Sixty glass tubes, 18 mm in diameter, are kept upright with the help of this deck, the top of an open laboratory rack, in 12 columns at 23 mm and 5 rows at 24 mm. It spans two end plates whose inner faces are 280 mm apart and which are 127 mm wide, each with 2 mm locating holes 38 mm either side of centre and 14 mm below the deck's top face; a second deck lies 26.5 mm below that face, and its upturned long edges, 123.2 mm apart outside, rise to 3.5 mm below it and must fit within this deck. One hand across the middle may lift the empty rack, 14.5 N, solvents splash it, and 600 are made a year.

A flat 1 mm sheet would be light, but 14.5 N at the middle of a 280 mm span, with the ends taken as free to turn, would bend it by more than 3 mm even without holes. So the long edges fold down 12.5 mm and make it a channel. It is 304 for the solvents, laser cut and folded.

The deck is 126 mm wide, so its folds pass the lower deck's edges with 0.4 mm a side. The inside bend radius is 2 mm and ends 0.5 mm above those edges. Holes of 19 mm give the tubes 1 mm of clearance, leave webs of 4 and 5 mm, and stay 2.5 mm from the long bends.

Four tabs, 26 mm wide and 25 mm deep, fold down against the end plates for spot welding, each with a 2 mm hole for a locating pin. Reliefs beside each tab run 0.5 mm past its bend. The long folds stop 0.15 mm short of the plates, so only the tabs set the length.

The model, in build123d:

```python
"""Top deck."""

from build123d import *

SPAN = 280  # between the end plates, set by this deck's tabs
END_PLAY = 0.15  # the long folds stop this far short of each plate
INNER_SPAN = SPAN - 2 * END_PLAY
SHEET = 1  # thickness
BEND_R = 1
RELIEF_W, RELIEF_PAST = 2, 0.5
HOLE_D, COLUMNS, ROWS, PITCH_X, PITCH_Y = 19, 12, 5, 23, 24
TOP_W = 126
TOP_FLANGE = 12.5
TOP_R = 2
DECK_L = SPAN - 2 * SHEET
TAB_Y = 38
TAB_W = 26
TAB_R = 2
TOP_TAB = 25
PILOT_D = 2
TOP_PILOT = 14
FROM_BASE = (Align.CENTER, Align.MIN)


def channel(width, depth, radius):
    """Section of a sheet with both edges folded up, its back on the x axis."""
    with BuildSketch() as section:
        Rectangle(width, depth, align=FROM_BASE)
        with Locations((0, SHEET)):
            Rectangle(width - 2 * SHEET, depth, align=FROM_BASE, mode=Mode.SUBTRACT)
        fillet(section.vertices().group_by(Axis.Y)[1], radius)
        fillet(section.vertices().group_by(Axis.Y)[0], radius + SHEET)
    return section.sketch


def reliefs(span):
    """Round-cornered reliefs on both sides of each weld tab, seen from above."""
    depth = BEND_R + SHEET + RELIEF_PAST
    with BuildSketch() as slots:
        with GridLocations(span, 2 * TAB_Y, 2, 2), GridLocations(0, TAB_W + RELIEF_W, 1, 2):
            RectangleRounded(2 * depth, RELIEF_W, RELIEF_PAST)
    return slots.sketch


def weld_tabs(span, depth, pilot):
    """Four tabs, each with a pilot hole, folded down from a deck whose upper face is z = 0."""
    with BuildPart() as tabs:
        with BuildSketch(Plane.XZ.offset(TAB_Y)):
            add(channel(span, depth, BEND_R), rotation=180)
        extrude(amount=TAB_W / 2, both=True)
        fillet(tabs.edges().filter_by(Axis.X).group_by(Axis.Z)[0], TAB_R)
        with BuildSketch(Plane.YZ), Locations((-TAB_Y, -pilot)):
            Circle(PILOT_D / 2)
        extrude(amount=span, both=True, mode=Mode.SUBTRACT)
        mirror(about=Plane.XZ)
    return tabs.part


def tube_holes():
    with BuildSketch() as holes:
        with GridLocations(PITCH_X, PITCH_Y, COLUMNS, ROWS):
            Circle(HOLE_D / 2)
    return holes.sketch


with BuildPart() as deck:
    with BuildSketch(Plane.YZ):
        add(channel(TOP_W, TOP_FLANGE, TOP_R), rotation=180)
    extrude(amount=INNER_SPAN / 2, both=True)
    with GridLocations(SPAN, 0, 2, 1):
        Box(SPAN - DECK_L, 2 * TAB_Y + TAB_W, 2 * SHEET, mode=Mode.SUBTRACT)
    with GridLocations(SPAN, 2 * TAB_Y, 2, 2):
        Box(2 * (BEND_R + SHEET), TAB_W, 2 * SHEET, mode=Mode.SUBTRACT)
    add(weld_tabs(SPAN, TOP_TAB, TOP_PILOT))
    with BuildSketch():
        add(reliefs(SPAN))
        add(tube_holes())
    extrude(amount=-SHEET, mode=Mode.SUBTRACT)

result = deck.part
```
